- A toy's crank pin is a 3.8 mm rod that can slide endwise in its crank. This part keeps it in place.
- Measured along the pin from the crank's outer face:
  - the first link's eye, 5.9 mm across, has its near face at 15.5 mm;
  - two eyes of 3.7 mm each turn on the pin, and a clip on the pin begins at 24.1 mm.
- The pin's inner end stands 3.0 mm from the frame and must never reach it.
- The part must leave the eyes free to turn.
- Load: light end thrust only, at about 77 turns a minute, dry.
- A child slides it on by hand, either end first.
- 100,000 a year.

The pin can move inward until everything between crank and clip is pushed together. The room is 24.1 mm and the two eyes fill 7.4. A sleeve of 15 mm leaves 24.1 - 7.4 - 15 = 1.7 mm of float, safely under the 3.0 mm to the frame. Without it the clip could travel far enough for the pin to strike.

The bore is 4.05 mm at its narrowest, 0.25 mm over the pin, so it slides on easily. The outside is 6.2 mm, enough for its end to bear on the 5.9 mm eye.

It is moulded in ABS, since thrust is light and nothing has to spring. Bore and outside are drafted both ways from the middle, where the mould parts. Both ends are therefore the same, with 0.2 mm chamfers, and it can't be fitted backwards.

CAD program (CadQuery, mm):

```python
"""Crank sleeve. The pin's axis is z, and z = 0 is the sleeve's middle, not the crank's outer face."""

import math
import cadquery as cq

HUB_HOLE = 4.05
SLEEVE_D = 6.2
SLEEVE_CRANK = 15  # it reaches to the crank, so that the crank pin can't walk into the frame
DRAFT = 0.6  # bore and outside both take DRAFT
SLOPE = math.tan(math.radians(DRAFT))
outer = SLEEVE_D
bore = HUB_HOLE
length = SLEEVE_CRANK

lean = length / 2 * SLOPE
result = (
    cq.Workplane("XZ")
    .polyline([
        (bore / 2, 0),
        (bore / 2 + lean, -length / 2),
        (outer / 2 - lean, -length / 2),
        (outer / 2, 0),
        (outer / 2 - lean, length / 2),
        (bore / 2 + lean, length / 2),
    ])
    .close()
    .revolve(360, (0, 0, 0), (0, 1, 0))
    .faces("<Z or >Z")
    .edges()
    .chamfer(0.2)
)
```
